- Upper skin of a hexacopter's front frame box. It ties rails, wall and three arm roots together and carries electronics.
- Datum: aircraft centre, x forward, y left, mm.
- 7.92 mm dowels: rails (270 and 335, ±150); wall (261.5, ±105); end root (387, ±11).
- Side roots, 40 wide, start at (373.7, ±62.3) and run outward at 80° to x. Dowels 12 and 84 along, ±11 across; 4.2 mm tapping screws 145 along, ±11 across.
- M4 screws: (427 and 442, 0), (435.4, ±90.1).
- M3 threads for electronics: (357 and 403, ±30), (354 and 406, 57), (278 and 330, -122); for a cover: (280, 342 and 404, ±93).
- A 3.5 mm lead passes at (304, -122).
- A 68 x 124 board below, centred on (308, 0), must lift out.
- Canopy inside: x 447, open over the end root.
- Proof load: 2.65 kN on each end-root dowel.
- Spray; 200 a year.

The plate works in its own plane, so flat 6061-T6 sheet is enough. At 2.5 mm thick, the worst dowel bears with 2,650 / (8 x 2.5) = 132 MPa, about half the alloy's yield.

It is laser-cut, which needs no tooling. The sixteen 8 mm dowel holes are then reamed in a jig, because they set where the arms point. Black anodising protects it from spray.

Two ears, 38 mm wide, follow the side roots out to 153 mm. They let the tapping screws hold each root well beyond its last dowel at 84 mm. A 74 x 140 mm window lets the board below come out without opening the box.

The M3 threads are self-clinching nuts and standoffs in 4.2 mm holes, since steel threads wear less than aluminium ones. A 7 mm hole takes a grommet for the lead.

The model, in build123d:

```python
"""Top plate."""

from build123d import *

CLEAR = {2: 2.4, 3: 3.4, 4: 4.5, 5: 5.5, 6: 6.6}  # clearance holes, ISO 273
CLINCH = {3: (4.2, 6.3, 1.5), 4: (5.4, 7.9, 2)}  # self-clinching nuts: hole, body, height
SMALL_CLINCH_HOLE = CLINCH[3][0]
ARM_Z = 556
END_ROTOR_X = 965
SIDE_ROTOR = (514, 858)
SIDE_ANGLE = 80
REACH = {"Front": 543, "Rear": 618, "End": 473}  # from the fold to the rotor; the end arms swing down 4 mm clear of the floor
ROOT_LENGTH = {"Front": 235, "Rear": 160, "End": 87}
ROOT_BOLTS = {"Front": (12, 84), "Rear": (12, 84), "End": (12,)}  # from the root's inner end
ROOT_BOLT_Y = 11
ROOT_EAR = (80, 153)
ROOT_EAR_SCREW = 145
ROOT_END = -30
SPIGOT_SCREWS = (20, 35)
BOX = 40
RAIL_Y = 150
DOWEL_HOLE = 8
RAIL_BOLTS = (270, 335)
PLATE_T, PLATE_FROM = 2.5, 254
PLATE_PLAN = [(PLATE_FROM, 170), (292, 170), (340, 200), (376, 200), (428, 121), (445, 83), (445, 20), (449, 12)]
PLATE_WINDOW = (272, 346, 140)  # the distribution board lifts out through it
WALL_T, WALL_BOLT_Y = 15, 105
POST_ALONG = 21
POST_INSET = 12
DECK_GROMMET_HOLE = 7
COVER_X = 342
COVER_SCREWS = [(x, y) for x in (-62, 0, 62) for y in (-93, 93)]
COVER_STUD_HOLE = 4.2
CANOPY_PLAN = [(256, 85), (218, 128), (218, 176), (282, 176), (346, 224), (374, 221), (434, 122), (455, 76)]
SUPPLY_HOLES = (26, 57)
DECK_X = 380
DECK_HOLES = (23, 30)
RADIO_SCREW, RECEIVER_AT = SUPPLY_HOLES[0], (DECK_X, SUPPLY_HOLES[1])
SATELLITE_AT = (304, -122)
Z = Vector(0, 0, 1)
ON_END = (Align.CENTER, Align.CENTER, Align.MIN)
CUT = Mode.SUBTRACT


def at(origin, z=Z, x=None):
    return Location(Plane(origin=origin, x_dir=x, z_dir=z))


def four(x, y):
    return [(a * x, b * y) for a in (-1, 1) for b in (-1, 1)]


def level(points, z):
    return [(x, y, z) for x, y in points]


def both_sides(half):
    """A closed outline from its half at +y."""
    return [(x, -y) for x, y in half] + half[::-1]


def rod(d, length, points, way=Z, mode=Mode.ADD):
    with Locations(*[at(p, way) for p in points]):
        Cylinder(d / 2, length, align=ON_END, mode=mode)


def hole(d, depth, points, way=-Z):
    rod(d, depth, points, way, CUT)


def outline(points, radius=0, plane=Plane.XY):
    """A face through the corners; a third number at a corner is its own radius."""
    face = Face(Wire.make_polygon([p[:2] for p in points]))
    for p in points:
        if r := p[2] if len(p) > 2 else radius:
            face = face.fillet_2d(r, [face.vertices().sort_by_distance((*p[:2], 0))[0]])
    return plane * (face if face.normal_at().Z > 0 else -face)


def panel(xs, ys, radius=0, plane=Plane.XY):
    return outline([(xs[0], ys[0]), (xs[1], ys[0]), (xs[1], ys[1]), (xs[0], ys[1])], radius, plane)


ARMS = {
    "front": ("End", (END_ROTOR_X, 0), 0, -90, 1, 92),
    "front left": ("Front", SIDE_ROTOR, SIDE_ANGLE, 0, -1, 177),
    "rear left": ("Rear", (-SIDE_ROTOR[0], SIDE_ROTOR[1]), 180 - SIDE_ANGLE, 180, 1, 3),
    "rear": ("End", (-END_ROTOR_X, 0), 180, -90, -1, 97),
    "rear right": ("Rear", (-SIDE_ROTOR[0], -SIDE_ROTOR[1]), 180 + SIDE_ANGLE, 0, 1, 144),
    "front right": ("Front", (SIDE_ROTOR[0], -SIDE_ROTOR[1]), -SIDE_ANGLE, 180, -1, 8),
}
POD = {arm: Location((*a[1], ARM_Z), (0, 0, a[2])) for arm, a in ARMS.items()}
ROOT = {arm: POD[arm] * Pos(ROOT_END - REACH[a[0]] - ROOT_LENGTH[a[0]], 0, 0) for arm, a in ARMS.items()}


def point(where, p):
    return (where * Pos(p)).position


def root_bolts(kind):
    return [(x, y) for x in ROOT_BOLTS[kind] for y in (-ROOT_BOLT_Y, ROOT_BOLT_Y)]


BOX_BOLTS = [tuple(point(ROOT[arm], (*p, 0)))[:2] for arm in ("front", "front left", "front right") for p in root_bolts(ARMS[arm][0])]
BOX_BOLTS += [(x, y) for x in RAIL_BOLTS for y in (-RAIL_Y, RAIL_Y)]
END_FORK_SCREWS = [(END_ROTOR_X - REACH["End"] + ROOT_END - x, 0) for x in SPIGOT_SCREWS]
WALL_BOLTS = [(PLATE_FROM + WALL_T / 2, y) for y in (-WALL_BOLT_Y, WALL_BOLT_Y)]
CHEEK = (Vector(CANOPY_PLAN[-2]) - Vector(CANOPY_PLAN[-1])).normalized()
POST_AT = Vector(CANOPY_PLAN[-1]) + CHEEK * POST_ALONG - CHEEK.cross(Z) * POST_INSET
POSTS = both_sides([(POST_AT.X, POST_AT.Y)])
LONG_ROOTS = [ROOT["front left"], ROOT["front right"]]
ROOT_EAR_SCREWS = [(ROOT_EAR_SCREW, y) for y in (-ROOT_BOLT_Y, ROOT_BOLT_Y)]
DECK_POSTS = [(DECK_X + x, y) for x, y in four(*DECK_HOLES)]
RECEIVER_POSTS, SATELLITE_POSTS = ([(x + side * RADIO_SCREW, y) for side in (-1, 1)] for x, y in (RECEIVER_AT, SATELLITE_AT))
COVER_STUDS = [(COVER_X + x, y) for x, y in COVER_SCREWS]


def box_plate():
    extrude(outline(both_sides(PLATE_PLAN), 4), PLATE_T)
    hole(DOWEL_HOLE, PLATE_T, level(BOX_BOLTS + WALL_BOLTS, PLATE_T))
    hole(CLEAR[4], PLATE_T, level(END_FORK_SCREWS + POSTS, PLATE_T))


clinch_nuts = DECK_POSTS + RECEIVER_POSTS + SATELLITE_POSTS
grommets = [SATELLITE_AT]
ears = LONG_ROOTS

with BuildPart() as plate:
    for root in ears:
        extrude(Pos(0, 0, -ARM_Z) * root * panel(ROOT_EAR, (1 - BOX / 2, BOX / 2 - 1), 4), PLATE_T)
    box_plate()
    for root in ears:
        hole(CLEAR[4], PLATE_T, [point(root, (*p, PLATE_T - ARM_Z)) for p in ROOT_EAR_SCREWS])
    x0, x1, w = PLATE_WINDOW
    extrude(panel((x0, x1), (-w / 2, w / 2), 10), PLATE_T, mode=CUT)
    hole(SMALL_CLINCH_HOLE, PLATE_T, level(clinch_nuts, PLATE_T))
    hole(COVER_STUD_HOLE, PLATE_T, level(COVER_STUDS, PLATE_T))
    if grommets:
        hole(DECK_GROMMET_HOLE, PLATE_T, level(grommets, PLATE_T))

result = plate.part
```
